A ball nut has to turn with a belt pulley in a milling machine's lifting drive, and one rotating piece must join nut, pulley and bearings. Depths run down from the face where the nut's 80 mm flange seats. The nut's body is 49.98 mm in diameter and 78 mm long, with six M8 screws on a 65 mm circle, at 0, 45, 135, 180, 225 and 315 degrees.

The pulley, bored 60 mm for a 6 x 4 mm key, occupies 9 to 54 mm; two bearings with 60 mm bore follow to 90 mm, then an M60 x 2 locknut, 14 mm high. A 37 mm stop ring on the screw must pass in from below up to the nut. Peak torque is 23 N m and thrust 13 kN either way, at up to 1,000 rpm; 25 a year.

Runout between nut and bearings would shake the screw on each turn, so bore and journal are turned on one axis, from C45.

A flange, 80 mm across and 9 mm thick, takes the nut's screws. Below it the 60 mm journal holds pulley and bearings, and the locknut's thread ends the 104 mm length. The locknut pulls the whole stack up against the flange. Downward load passes from flange to pulley to bearings, so the thin sleeve wall carries only upward thrust, besides the torque and the locknut's preload.

The 50 mm bore is 80 mm deep, 2 mm more than the nut. It then narrows to 38 mm, which passes the stop ring and leaves a thick wall under the locknut. The thinnest ring is the relief under the flange, 56.5 mm outside: thrust alone gives 13,000 / 544 mm² = 24 MPa. The key seat is 2.2 mm deep and leaves 2.8 mm to the bore, which is why I use the low key.

The part in CadQuery (millimetres):

```python
"""Nut sleeve. z runs up along its axis; the face where the nut's flange seats lies at z = 540, so a depth is 540 - z."""

import math
import cadquery as cq


def circle(d, count):
    turns = [math.radians(360 * k / count) for k in range(count)]
    return [(d / 2 * math.cos(a), d / 2 * math.sin(a)) for a in turns]


BELT_Z = (509, 529)
SLEEVE_Z = (436, 540)
Z_BEARING_Z = 450
Z_NUT_SCREWS = [p for p in circle(65, 8) if abs(p[1]) < 30]
PULLEY_Z = (BELT_Z[0] - 1, BELT_Z[1] + 2)

z0, z1 = SLEEVE_Z
head = PULLEY_Z[1]

# half section of (diameter, z)
profile = [
    (38, z0), (57.5, z0), (60, z0 + 1.25), (60, Z_BEARING_Z - 1),
    (57.5, Z_BEARING_Z - 1), (57.5, Z_BEARING_Z + 2), (60, Z_BEARING_Z + 2), (60, head - 7),
    (56.5, head - 7), (56.5, head), (80, head), (80, z1 - 0.5), (79, z1),
    (51, z1), (50, z1 - 0.5), (50, z1 - 80), (38, z1 - 80),
]
sleeve = (
    cq.Workplane("XZ")
    .polyline([(d / 2, z) for d, z in profile])
    .close()
    .revolve(360, (0, 0), (0, 1))
)

screw_holes = (
    cq.Workplane("XY", origin=(0, 0, head))
    .pushPoints(Z_NUT_SCREWS)
    .circle(8 / 2)
    .extrude(z1 - head)
)
sleeve = sleeve.cut(screw_holes)

# key DIN 6885-3, 6 x 4
keyway = (
    cq.Workplane("YZ", origin=(27.8, 0, (489 + 507) / 2))
    .slot2D(507 - 489, 6, 90)
    .extrude(31 - 27.8)
)
sleeve = sleeve.cut(keyway)

result = sleeve
```
